This is the rear half of one hull of a survey catamaran. Datum: x aft from its front face, y from its middle plane, z down from its flat deck, in mm.
- Front half: 430 wide, 622 deep, joined at x 0. This half stays dry if that one floods.
- Aluminium deck frame: M12 bolts in 18 mm sleeves at y ±65, x 65, 1,189, 1,319, 1,739, 1,869. Bars under the deck there hang on M6 screws at y ±30. The frame holds the hull fast at x 65; at the other bolts it has slots, in which the hull slides up to 12 mm either way as it swells and shrinks.
- Battery, 506 × 224, 45 kg, lowered in at x 424; twelve M6 round it at (±85, ±141), (±230, ±141), (±280, ±60) hold its hatch.
- Lids with six M6 on 226 mm at x 854 (pump) and 1,574 (drive).
- Drive pod: boss 106 × 36 through the keel at x 1,574, z 562; four M8 at 128 × 64. Above it a collar's 205 mm rim, 4 thick, lies flush in the deck.
- Float 220 kg with 280 mm of side dry.
- Salt water, quay knocks, -10 to 55 °C.
- 40 a year.

A closed, curved float that must take knocks in salt water suits rotationally moulded polyethylene, and 40 a year justify the mould. The wall is 10 mm. Both ends are moulded shut, so the room is watertight by itself, and their edges are rounded at 16 and 20 mm.

The moulding is 2.16 m long and 430 mm wide, with a flat keel and round bilges. With 292 mm of side dry it displaces about 0.24 m³, enough for the 220 kg. The keel starts 622 mm deep to match the front half, then rises 60 mm to the pod's seat.

Openings are routed after moulding: 530 × 250 mm for the battery and 200 mm for each round lid. The drive's hatch has a 206 mm rebate, 4 mm deep, for the collar. The frame's holes are 18.5 mm, so the sleeves pass through and carry the bolt load instead of the plastic. The keel's slot leaves 1 mm round the boss.

The part in CadQuery (millimetres):

```python
"""Aft hull, drawn in the boat's coordinates: x runs aft from the bow, with this half's front face at 2436, and z runs up, with the deck at 912."""

import math
import cadquery as cq

SIDES = (-1, 1)  # port, starboard
AFT = (1, 0, 0)
AHEAD = (-1, 0, 0)
CLEAR = {6: 6.6, 8: 9}  # clearance holes
DECK = 912
HULL_WALL = 10
SHOULDER = 26  # radius of the deck's edge
HULL_JOINT, JOINT_R = 2436, 16  # each hull is two mouldings, each watertight by itself; a weld fairs the groove between them
TRANSOM_X, TRANSOM_RAKE, TRANSOM_R = 4594, 10, 20
KEEL, POD_KEEL = 290, 350
HULL_LINES = [  # x, half breadth, keel, deck
    (0, 0, 520, 520), (10, 26, 480, 560), (40, 39, 435, 602), (110, 46, 378, 665), (175, 50, 348, 755), (230, 53, 330, 825),
    (300, 57, 315, 878), (380, 62, 305, 903), (520, 69, 295, DECK), (700, 78, KEEL, DECK), (975, 94, KEEL, DECK),
    (1304, 135, KEEL, DECK), (1700, 182, KEEL, DECK), (2200, 215, KEEL, DECK), (3340, 215, KEEL, DECK),
    (3710, 215, POD_KEEL, DECK), (4300, 212, POD_KEEL, DECK), (5200, 204, POD_KEEL, DECK)]
HULL_STATIONS = [(2.2 + 0.57 * k) ** 2 for k in (*range(0, 84, 2), *range(84, 120))]  # closest at the stem, and doubled aft, where the keel rises
HATCH_X = 2860
HATCH_OPENING = (530, 250)
FRAME_SCREWS = [(x, s * 141) for x in (-230, -85, 85, 230) for s in SIDES] + [(a * 280, b * 60) for a in SIDES for b in SIDES]
PUMP_X, POD_X = 3290, 4010  # a pump on the lowest floor of the moulding
ROUND_HATCH = 200
ROUND_SCREWS = 226
INSERT_PILOT = 9
BEAM_X = (HULL_JOINT, 3690, 4240)
FOOT_BOLT = 65
KEEPER_Y = 30
KEEPER_SINK = (12, 4)
FOOT_SLEEVE = (13, 18)  # takes the bolt's preload off the plastic
SLEEVE_PLAY = 0.5
POD_BOSS = (106, 36)
BOSS_PLAY = 1
POD_STUDS = (128, 64)
COLLAR_REBATE = (206, 4)


def ring(diameter, count):
    return [(diameter / 2 * math.cos(a), diameter / 2 * math.sin(a)) for a in (math.radians(360 * k / count) for k in range(count))]


def drill(points, diameter, depth=HULL_WALL + 2, above=2):
    """Holes that go down from the deck."""
    return cq.Workplane("XY", origin=(0, 0, DECK + above)).pushPoints(points).circle(diameter / 2).extrude(-(depth + above))


def hull_section(x):
    """Points and normals of half a section: a flat keel, an elliptic bilge, an upright side and a round shoulder.
    The lines are faired through HULL_LINES by curves that never overshoot; the root of x keeps the nose round."""
    knots = [math.sqrt(row[0]) for row in HULL_LINES]
    rates = [[(v - u) / (q - p) for u, v in zip(a[1:], b[1:])] for a, b, p, q in zip(HULL_LINES, HULL_LINES[1:], knots, knots[1:])]
    slopes = [rates[0], *([2 * p * q / (p + q) if p * q > 0 else 0 for p, q in zip(a, b)] for a, b in zip(rates, rates[1:])), rates[-1]]
    k = max(i for i, knot in enumerate(knots[:-1]) if knot <= math.sqrt(x))
    h = knots[k + 1] - knots[k]
    t = (math.sqrt(x) - knots[k]) / h
    half, keel, deck = ((1 + 2 * t) * (1 - t) ** 2 * a + t * (1 - t) ** 2 * h * p + t * t * (3 - 2 * t) * b + t * t * (t - 1) * h * q
                        for a, b, p, q in zip(HULL_LINES[k][1:], HULL_LINES[k + 1][1:], slopes[k], slopes[k + 1]))
    r, flat = SHOULDER * math.tanh(0.9 * half / SHOULDER), half * (0.2 + half / 2000)
    wide, high, tall = half - flat, 1.35 * (half - flat), r * (1 + 0.55 * math.exp(-(x / 400) ** 2))  # the shoulder is taller down the stem
    turns = [(math.sin(math.radians(a)), math.cos(math.radians(a))) for a in range(0, 91, 15)]
    bilge = [(cq.Vector(x, flat + wide * s, keel + high * (1 - c)), cq.Vector(0, high * s, -wide * c).normalized()) for s, c in turns]
    return bilge + [(cq.Vector(x, half - r * (1 - c), deck - tall * (1 - s)), cq.Vector(0, tall * c, r * s).normalized()) for s, c in turns]


def hull_points(x):
    """Half a section, with the normals of the skin itself."""
    return [(p, (n - cq.Vector((q - p).dot(n) / 0.01, 0, 0)).normalized()) for (p, n), (q, _) in zip(hull_section(x), hull_section(x + 0.01))]


def hull_end(x, normal, radius, inset):
    """The sections that roll round the edge of a flat end."""
    origin, z_dir, centres = cq.Vector(x, 0, DECK), cq.Vector(*normal).normalized(), []
    for p, n in hull_points(x - 60 * normal[0]):
        centre, run = p - n * radius, cq.Vector(*AFT) - n * n.x
        centres.append((centre + run * (((origin - centre).dot(z_dir) - radius) / run.dot(z_dir)), n))
    turns = [(math.cos(math.radians(a)), math.sin(math.radians(a))) for a in range(0, 91, 15)]
    return [[centre + (n * c + z_dir * s).normalized() * (radius - inset) for centre, n in centres] for c, s in turns]


def hull_wire(right):
    left = [cq.Vector(p.x, -p.y, p.z) for p in right]
    curves = [right[:7], right[7:], left[:6:-1], left[6::-1]]
    edges = []
    for a, b in zip(curves, curves[1:] + curves[:1]):
        edges += [cq.Edge.makeSpline(a, parameters=list(range(7))), cq.Edge.makeLine(a[-1], b[0])]
    return cq.Wire.assembleEdges(edges)


def hull_module(inset=0):
    """The aft moulding as a solid, or the room that lies inset inside it."""
    sections = [[p - n * inset for p, n in hull_points(x)] for x in HULL_STATIONS if HULL_JOINT + 100 < x < TRANSOM_X - 200]
    joint = hull_end(HULL_JOINT, AHEAD, JOINT_R, inset)
    transom = hull_end(TRANSOM_X, (1, 0, -math.tan(math.radians(TRANSOM_RAKE))), TRANSOM_R, inset)
    skin = []
    for run in (joint[::-1], [joint[0], *sections, transom[0]], transom):
        loft = cq.Solid.makeLoft([hull_wire(section) for section in run])
        skin += [face for face in loft.Faces() if face.geomType() != "PLANE"]  # the lofts' own flat ends are left out
    ends = [cq.Face.makeFromWires(hull_wire(section)) for section in (joint[-1], transom[-1])]
    return cq.Solid.makeSolid(cq.Shell.makeShell(skin + ends))


BAR_X = [x + s * FOOT_BOLT for x in BEAM_X for s in SIDES if x + s * FOOT_BOLT > HULL_JOINT]
ROUND_HATCH_X = (PUMP_X, POD_X)

feet = [(x, s * FOOT_BOLT) for x in BAR_X for s in SIDES]
keeper_holes = [(x, s * KEEPER_Y) for x in BAR_X for s in SIDES]  # two sunk screws keep each backing bar under the deck
inserts = [(HATCH_X + u, v) for u, v in FRAME_SCREWS] + [(x + u, v) for x in ROUND_HATCH_X for u, v in ring(ROUND_SCREWS, 6)]

moulding = cq.Workplane(obj=hull_module()).cut(cq.Workplane(obj=hull_module(HULL_WALL)))

# Hatches that are routed in the deck
hatch = (
    cq.Workplane("XY", origin=(HATCH_X, 0, DECK))
    .box(*HATCH_OPENING, 2 * (HULL_WALL + 2))
    .edges("|Z")
    .fillet(10)
)
moulding = moulding.cut(hatch).cut(drill([(x, 0) for x in ROUND_HATCH_X], ROUND_HATCH))

# Plain holes through the deck
moulding = (
    moulding
    .cut(drill(feet, FOOT_SLEEVE[1] + SLEEVE_PLAY))
    .cut(drill(keeper_holes, CLEAR[6]))
    .cut(drill(inserts, INSERT_PILOT))
    .cut(drill(keeper_holes, *KEEPER_SINK))
    .cut(drill([(POD_X, 0)], *COLLAR_REBATE))
)

# The pod's studs and boss go through the keel
studs = (
    cq.Workplane("XY", origin=(POD_X, 0, POD_KEEL - 2))
    .rect(*POD_STUDS, forConstruction=True)
    .vertices()
    .circle(CLEAR[8] / 2)
    .extrude(HULL_WALL + 4)
)
boss_hole = (
    cq.Workplane("XY", origin=(POD_X, 0, POD_KEEL - 2))
    .slot2D(POD_BOSS[0] + 2 * BOSS_PLAY, POD_BOSS[1] + 2 * BOSS_PLAY)
    .extrude(HULL_WALL + 4)
)

result = moulding.cut(studs).cut(boss_hole)
```
